Design the cover that closes the battery hatch under an outdoor drone, 60 a year. Datum: x = 0 on the centreline, y aft, z above the ground.

- The hatch seat is flat at z = 121.5. A lip hangs from it to z = 119, and the cover passes outside it. The lip's outer half outline is about (36.7, -122.4), (67.2, -115.7), (74.4, -99.4), (74.4, 84.4), (63.8, 105.5), (39.9, 131.4).
- The battery tray's underside is at z = 93, with screw heads down to 91.3. Two fan screws end at z = 91.0, at (-16, 91) and (16, 123). The tray carries the batteries.
- M2.5 threads: two facing forward at (±31.5, -121, 97), two facing down at (±29, 122, 93).
- A fan at (0, 107) blows down through an annulus of about 750 mm².
- A camera housing, 57 × 62 mm, hangs below from y = -125 aft, on M3 threads at (±21, -115). Two plugs must pass up from it at (0, -109).
- A gimbal passes the front through an opening 50 mm wide, down to z = 105.
- Rain that gets in must leave, but not into the camera housing.

This pan carries itself and a light camera housing, so a 1.6 mm skin is enough. Sintered PA12 gives tray, bosses and rims in one piece without tooling. It is built standing on edge, because a broad flat floor would warp if it lay in the powder bed.

The floor's underside is at z = 89, which leaves about 0.7 mm under the tray's screw heads. The two fan screws end lower still, but over the outer slots. The sides lean out to a rim at z = 121.5, which meets the seat, and pass outside the hatch lip. They clear it by about 0.5 mm, at the sides and at the lip's corners at (±67.2, -115.7) and (±74.4, -99.4). For this the floor's front corners lie well forward, at (±69, -112) and (±70, -100). With these at (±69, -106) and (±70, -90) the walls would lean more and clear the lip's corners by only 0.2 mm, which is less than sintered parts of this size stray. Bosses 2.4 mm high behind the front wall and on the rear floor reach the bracket and the tray, so the screws do not bend the skin. The rear holes are slots, 2.9 mm wide and 4.4 mm long in y, which give the screw 0.95 mm each way along the pan. Round 2.9 mm holes could miss their threads: they would give only 0.2 mm, and the rear screws lie 243 mm behind the front bosses, over which sintered PA12 strays by about 0.7 mm.

Five slots, 4 × 38 mm, give about 740 mm² under the fan, close to its own annulus, and drain the rear. Four 3 mm holes drain the front. The 24 × 12 mm opening for the plugs has a rim 4 mm above the floor, so water lying in the pan stays out of the camera housing.

The part in build123d (millimetres):

```python
"""Belly pan."""

from build123d import *

UP, DOWN = (Align.CENTER, Align.CENTER, Align.MIN), (Align.CENTER, Align.CENTER, Align.MAX)


def mirrored(x, y):
    return [(-x, y), (x, y)]


CLEAR = {2: 2.4, 2.5: 2.9, 3: 3.4, 4: 4.5}  # for screws, by thread
DRAIN_D = 3
WALL = 1.6
FUSELAGE = [
    (-127, 212, 66, 204, 69, 191, 90, 165, 91, 151, 69, 122, 122, 0),
    (-104, 219, 67, 211, 71, 196, 97, 169, 98, 150, 79, 122, 122, 0),
    (-78, 225, 67, 217, 73, 202, 109, 178, 107, 148, 85, 122, 122, 0),
    (-50, 230, 66, 222, 75, 205, 115, 181, 110, 146, 86, 122, 122, 0),
    (0, 236, 62, 228, 75, 206, 116, 181, 110, 146, 86, 122, 122, 0),
    (52, 238, 57, 230, 74, 206, 116, 181, 110, 146, 86, 122, 122, 0),
    (78, 238, 53, 230, 69, 203, 105, 174, 104, 147, 84, 122, 122, 10),
    (105, 238, 49, 230, 64, 206, 84, 177, 84, 149, 68, 122, 122, 35),
    (140, 237, 43, 230, 59, 210, 66, 181, 61, 151, 43, 125, 122, 75),
    (190, 236, 33, 231, 52, 211, 58, 183, 50, 155, 30, 133, 128, 100),
    (244, 235, 27, 230, 47, 210, 54, 183, 47, 156, 27, 136, 129, 100),
]
BOW = FUSELAGE[0][0]
KEEL = FUSELAGE[0][12]
BOSS_D = 9
MOUTH = (50, 40, 6)
PAN_RIM = [(37, -125), (69, -118), (77, -100), (77, 85), (66, 107), (41, 134)]
PAN_FLOOR = [(37, -125), (69, -112), (70, -100), (71, 86), (65, 106), (39, 132)]  # the front corners lie well forward, so that the walls clear the hatch lip
PAN_BOTTOM, PAN_TOP, PAN_CORNER, PAN_FRONT = 89, KEEL - 0.5, 4, PAN_RIM[0][1]
PAN_SCREW_X, PAN_SCREW_Z, PAN_SCREWS = 31.5, 97, mirrored(29, 122)
PAN_SCREW_SLOT = 4.4  # length of the rear screws' slots, which take up what the sintered pan strays in y
PAN_SEAM_X, PAN_SEAM = 36.5, (0.8, 1.4, 7)  # a short groove, 0.7 mm deep, at each end of its front face
PAN_SLOT, PAN_SLOT_Y, PAN_SLOT_RIM, PAN_DRAINS = (24, 12), -109, 4, mirrored(36, -118) + mirrored(64, -98)  # a rim keeps water out of the landing camera's housing
VENTS = (5, 8, 4, 38)  # under the fan: count, pitch, width, length
HOUSING_SCREWS = mirrored(21, -115)
TRAY_Z = 93
FAN_Y = 107
DAMPER_H = 8
BALL = (0, -201, 125)
BASE_BACK = 72
BRACKET_Y = BALL[1] + BASE_BACK + DAMPER_H


def between(a, b, share):
    return a + (b - a) * share


def both_sides(half):
    return half + [(-x, y) for x, y in half[::-1]]


def at_height(points, z):
    return [(x, y, z) for x, y in points]


def facing(point, way):
    """A place whose z axis points the given way."""
    return Location(Plane(origin=point, z_dir=way))


def pan_outline(half, z, inset=0.0):
    with BuildSketch(Plane.XY.offset(z)) as outline:
        Polygon(*both_sides(half), align=None)
        if inset:
            offset(amount=-inset, kind=Kind.INTERSECTION)
        fillet(outline.vertices(), PAN_CORNER)
    return outline.sketch.face()


def mouth():
    """The opening through which the gimbal's dampers pass."""
    with BuildPart() as opening:
        with BuildSketch(Plane((0, BOW - 1, BALL[2]), x_dir=(1, 0, 0), z_dir=(0, 1, 0))):
            RectangleRounded(*MOUTH)
        extrude(amount=12)
    return opening.part


def pan_screw_places(y):
    return [facing((x, y, z), (0, -1, 0)) for x, z in mirrored(PAN_SCREW_X, PAN_SCREW_Z)]


top, floor = PAN_TOP + 1, PAN_BOTTOM + WALL
half_at = lambda z: [tuple(between(u, v, (z - PAN_BOTTOM) / (PAN_TOP - PAN_BOTTOM)) for u, v in zip(a, b)) for a, b in zip(PAN_FLOOR, PAN_RIM)]
with BuildPart() as pan:
    loft([pan_outline(PAN_FLOOR, PAN_BOTTOM), pan_outline(PAN_RIM, PAN_TOP)])
    loft([pan_outline(half_at(z), z, WALL) for z in (floor, top)], mode=Mode.SUBTRACT)
    add(mouth(), mode=Mode.SUBTRACT)
    with Locations(at_height(mirrored(PAN_SEAM_X, PAN_FRONT), PAN_BOTTOM)):
        Box(*PAN_SEAM, align=UP, mode=Mode.SUBTRACT)
    with Locations(pan_screw_places(PAN_FRONT + 1)):
        Cylinder(3.5, BRACKET_Y - PAN_FRONT - 1, align=DOWN)
        Cylinder(CLEAR[2.5] / 2, 10, mode=Mode.SUBTRACT)
    with Locations(at_height(PAN_SCREWS, TRAY_Z)):
        Cylinder(BOSS_D / 2, TRAY_Z - PAN_BOTTOM - 1, align=DOWN)
    with BuildSketch(Plane.XY.offset(PAN_BOTTOM)):
        with Locations(PAN_SCREWS):
            SlotOverall(PAN_SCREW_SLOT, CLEAR[2.5], rotation=90)
    extrude(amount=TRAY_Z - PAN_BOTTOM, mode=Mode.SUBTRACT)
    for grow, mode in ((2 * WALL, Mode.ADD), (0, Mode.SUBTRACT)):  # for the landing camera's and range finder's plugs
        with BuildSketch(Plane((0, PAN_SLOT_Y, PAN_BOTTOM))):
            SlotOverall(PAN_SLOT[0] + grow, PAN_SLOT[1] + grow)
        extrude(amount=WALL + PAN_SLOT_RIM, mode=mode)
    with BuildSketch(Plane.XY.offset(PAN_BOTTOM)):
        with Locations(HOUSING_SCREWS):
            Circle(CLEAR[3] / 2)
        with Locations(PAN_DRAINS):
            Circle(DRAIN_D / 2)
        with Locations((0, FAN_Y)):  # air outlets, which also drain the pan
            with GridLocations(VENTS[1], 0, VENTS[0], 1):
                SlotOverall(VENTS[3], VENTS[2], rotation=90)
    extrude(amount=WALL, mode=Mode.SUBTRACT)

result = pan.part
```
